In a drone's camera isolator, this plate presses down on the tops of six silicone O-rings, 11 mm bore and 3 mm cord, that stand on edge in three touching pairs. From the isolator's centre, the pairs are at x = −8, 0 and 8 mm, the rings' centres lie 4.9 mm below the plate's lower face, and a bar 6 mm wide runs through the rings against that face, held to it by M3 screws at x = ±16.5 mm. The assembly is pushed up through a tapering window 39 mm wide at the centre and 16 mm wide at x = −20 mm, ending 2 mm beyond; it carries 17 N, must hold the rings sideways too, and 3,000 plates are used each year.

A flat plate would touch each ring only at its crown and let it roll. I give every pair a slot instead, so the cord sinks in and is backed on both sides.

Each slot is 6 mm wide, for two cords side by side, and leaves 2 mm webs to the next. It is 9 mm long at the outer face. From 0.5 mm inside that face its ends slope out to 16 mm at the bar's side, forming a seat that presses about 0.25 mm into the cord.

The stock is 2.5 mm 7075-T6, which gives depth for the slope. Outline and slots are routed with a 2 mm bit, since a laser can leave fine cracks in the edges of 7075, the seats are milled, and the plate is tumbled so that no edge cuts silicone, then anodised. It is 21 mm wide at the slots and narrows to ends of 3.5 mm radius round the screws, 40 mm overall, so it passes the narrow end of the window.

The part in FreeCAD (millimetres):

```python
"""Upper isolator plate, drawn upside down: its outer face, on top in use, is at z = 0, and the bar's side at z = 2.5."""

import FreeCAD as App
import Part
from FreeCAD import Vector
import math

ISOLATOR_T = 2.5  # sheet thickness
SCREW_HOLE = 3.4
CORNER_R = 1.2  # least inside corner, for a 2 mm router bit
RING_CORD = 3
RING_PAIRS, PAIR_STEP = 3, 8
HANGER_PITCH = 33
ISOLATOR_END_R = 3.5
ISOLATOR_CORNER = (9.5, 6.5, 4)  # centre and radius
RING_SLOT, RING_SEAT, SEAT_LAND = 9, 16, 0.5  # a slot's ends slope out toward the bar, as a seat for a pair of rings


def belt(*wheels):
    """The face inside a belt led anticlockwise round circles (x, y, radius); a negative radius is a hollow."""
    runs = []
    outs = []
    for (xa, ya, ra), (xb, yb, rb) in zip(wheels, wheels[1:] + wheels[:1]):
        span = Vector(xb - xa, yb - ya, 0)
        angle = math.atan2(span.y, span.x) - math.acos((ra - rb) / span.Length)
        out = Vector(math.cos(angle), math.sin(angle), 0)
        runs.append((Vector(xa, ya, 0) + out * ra, Vector(xb, yb, 0) + out * rb))
        outs.append(out)
    edges = []
    for i, (x, y, radius) in enumerate(wheels):
        middle = Vector(x, y, 0) + (outs[i - 1] + outs[i]).normalize() * radius
        edges.append(Part.Arc(runs[i - 1][1], middle, runs[i][0]).toShape())
        edges.append(Part.LineSegment(*runs[i]).toShape())
    return Part.Face(Part.Wire(edges))


def both_sides(points):
    """Points (x, y, radius) listed anticlockwise above the x axis, and their mirror images below it."""
    return [*points, *[(x, -y, radius) for x, y, radius in points[::-1] if y]]


def all_quarters(points):
    """Points (x, y, radius) listed anticlockwise in the first quarter, and their mirror images in the others."""
    return both_sides([*points, *[(-x, y, radius) for x, y, radius in points[::-1] if x]])


def ring_opening(length):
    """The face of a rounded opening for a pair of rings, centred on the origin."""
    return belt(*all_quarters([(RING_CORD - CORNER_R, length / 2 - CORNER_R, CORNER_R)]))


RING_SLOTS = [Vector((k - (RING_PAIRS - 1) / 2) * PAIR_STEP, 0, 0) for k in range(RING_PAIRS)]
pitch = HANGER_PITCH

outline = belt(*all_quarters([(pitch / 2, 0, ISOLATOR_END_R), ISOLATOR_CORNER]))
plate = outline.extrude(Vector(0, 0, ISOLATOR_T))

slot = ring_opening(RING_SLOT).extrude(Vector(0, 0, SEAT_LAND))
sections = []
for level, length in ((SEAT_LAND, RING_SLOT), (ISOLATOR_T, RING_SEAT)):
    sections.append(ring_opening(length).translated(Vector(0, 0, level)).OuterWire)
seat = Part.makeLoft(sections, True, True)  # solid, ruled

for at in RING_SLOTS:
    plate = plate.cut(slot.translated(at))
    plate = plate.cut(seat.translated(at))

for x in (-pitch / 2, pitch / 2):
    plate = plate.cut(Part.makeCylinder(SCREW_HOLE / 2, ISOLATOR_T + 2, Vector(x, 0, -1)))

result = plate.removeSplitter()
Part.show(result)
```
